The suction port of a robot vacuum cleaner ends 10 mm above the floor. Something must close most of that gap so that the air sweeps along the floor, yet let crumbs in from the front.

Heights are from the floor, and the robot drives toward -y. The port's tube is rectangular, 71.6 x 12.1 mm outside with 2.8 mm corners, the long side across the robot. It narrows downward by 0.6 degrees a side and is free for a seat from 10 to 18 mm. The port inside is 66 x 6.5 mm. The robot's floor surrounds the tube from 10 to 12.5 mm, with an opening of 74.6 x 15.1 mm.

The fan draws 3 L/s. Door strips up to 8 mm high pass underneath at 0.2 m/s, and whatever hangs down must give way and recover. Hard floors must not be scratched. 100,000 a year.

Air should enter mainly from the front and fast, and anything near the floor must fold. I make a soft collar of TPE, injection moulded, that slips over the tube and is bonded to it from 10 to 16 mm.

Outside it measures 74 x 14.5 mm, so it clears the floor's opening by 0.3 mm a side. Its wall is 1.2 mm, and below the tube the lips taper to about 1 mm, so they bend most easily toward their tips.

The lips end at different heights. The rear one runs 0.5 mm over the floor and stops dirt from passing under. The sides are at 1.5 mm. The front is at 4 mm, and crumbs up to that size go in. With all the slits, these gaps come to about 450 mm², more than half of it under the front lip, so 3 L/s enter at roughly 7 m/s.

Slits 1.4 mm wide near the corners run up to 9 mm. Without them the corners would brace the front and rear lips, and these could not fold over a strip.

Each side lip has three more slits, also 1.4 mm wide and up to 9 mm, 2.5 mm apart in its 6.5 mm straight part. Without them it would keep its two corners and stand along the travel as a channel 14 mm deep. An 8 mm strip overlaps it by 6.5 mm, and it could not fold back but would crumple and drag under the tube. Two slits would leave a middle tongue 3.7 mm deep, edge-on to the strip, and between strip and tube there are only 2 mm. Three leave two fingers 1.1 to 1.3 mm deep, hardly more than the front lip's thickness, which bend back or aside. The rounded corners then hang free at both edges. Measured aslant, their curve is only about 2 mm deep, and they flatten and fold that way. These slits add about 60 mm² of gap and cost the air about 1 m/s.

The model, in FreeCAD:

```python
"""Scraper. A soft collar whose four lips make the air run along the floor; slits beside the corners and in the side lips let all four fold over a strip."""

import math
import FreeCAD as App
import Part
from FreeCAD import Vector

RIB = 1.2
DRAFT = 1
FINE_DRAFT = 0.6  # the collar's walls, seat and slits
FLOOR_Z = 10
SEAL_W = 3.1
PORT = (66, 6.5)
SCRAPER_T, SCRAPER_TOP, SCRAPER_LIPS = 1.2, 16, (0.5, 1.5, 4)  # the lips' height over the floor: rear, sides and front
SIDE_SLIT_PITCH = 2.5  # leaves fingers about as deep as they are thick


def tan(angle):
    return math.tan(math.radians(angle))


def rectangle(x0, x1, y0, y1, z, radius=0):
    """A closed wire at height z, with its corners rounded by the radius."""
    if not radius:
        return Part.makePolygon([Vector(x0, y0, z), Vector(x1, y0, z), Vector(x1, y1, z), Vector(x0, y1, z), Vector(x0, y0, z)])
    centres = [
        (x1 - radius, y1 - radius, 0),
        (x0 + radius, y1 - radius, 90),
        (x0 + radius, y0 + radius, 180),
        (x1 - radius, y0 + radius, 270),
    ]
    arcs = [Part.makeCircle(radius, Vector(x, y, z), Vector(0, 0, 1), start, start + 90) for x, y, start in centres]
    edges = []
    for arc, following in zip(arcs, arcs[1:] + arcs[:1]):
        edges.append(arc)
        edges.append(Part.makeLine(arc.valueAt(arc.LastParameter), following.valueAt(following.FirstParameter)))
    return Part.Wire(edges)


def centred(width, length, radius=0, at=(0, 0)):
    """The limits x0, x1, y0, y1 and the corner radius of a rectangle about a point."""
    return at[0] - width / 2, at[0] + width / 2, at[1] - length / 2, at[1] + length / 2, radius


def prism(limits, z0, z1, draft=DRAFT):
    """The rectangle, laid at z0 and drawn to z1; it narrows on its way by the draft."""
    x0, x1, y0, y1, radius = limits
    inset = abs(z1 - z0) * tan(draft)
    start = rectangle(x0, x1, y0, y1, z0, radius)
    end = rectangle(x0 + inset, x1 - inset, y0 + inset, y1 - inset, z1, radius - inset if radius else 0)
    return Part.makeLoft([start, end], True, True)


def block(x0, x1, y0, y1, z0, z1):
    return Part.makeBox(x1 - x0, y1 - y0, z1 - z0, Vector(x0, y0, z0))


def mouth_outline(grow=0):
    """The outside of the port's tube, grown by that much to each side."""
    wall = SEAL_W - 0.3 + grow
    return centred(PORT[0] + 2 * wall, PORT[1] + 2 * wall, wall)


def scraper_seat():
    return prism(mouth_outline(), SCRAPER_TOP, FLOOR_Z, FINE_DRAFT)


(rear, side, front), half = SCRAPER_LIPS, PORT[0] / 2
scraper = prism(mouth_outline(SCRAPER_T), SCRAPER_TOP, rear, FINE_DRAFT)
scraper = scraper.cut(scraper_seat())
scraper = scraper.cut(prism(mouth_outline((FLOOR_Z - SCRAPER_TOP) * tan(FINE_DRAFT)), FLOOR_Z, 0, -FINE_DRAFT))  # the lips taper
scraper = scraper.cut(prism((-half, half, -2 * PORT[1], 0, 0), 0, front))
for x in (half, -half):
    scraper = scraper.cut(prism(centred(RIB + 0.2, 4 * PORT[1], at=(x - math.copysign(RIB / 2, x), 0)), 0, FLOOR_Z - 1, FINE_DRAFT))
    scraper = scraper.cut(block(*sorted((x, 2 * x)), -2 * PORT[1], 2 * PORT[1], 0, side))
    for way in (-1, 0, 1):  # the side lips stand along the travel, and fold only in slender fingers
        scraper = scraper.cut(prism(centred(half, RIB + 0.2, at=(1.5 * x, way * SIDE_SLIT_PITCH)), 0, FLOOR_Z - 1, FINE_DRAFT))

result = scraper.removeSplitter()
Part.show(result)
```
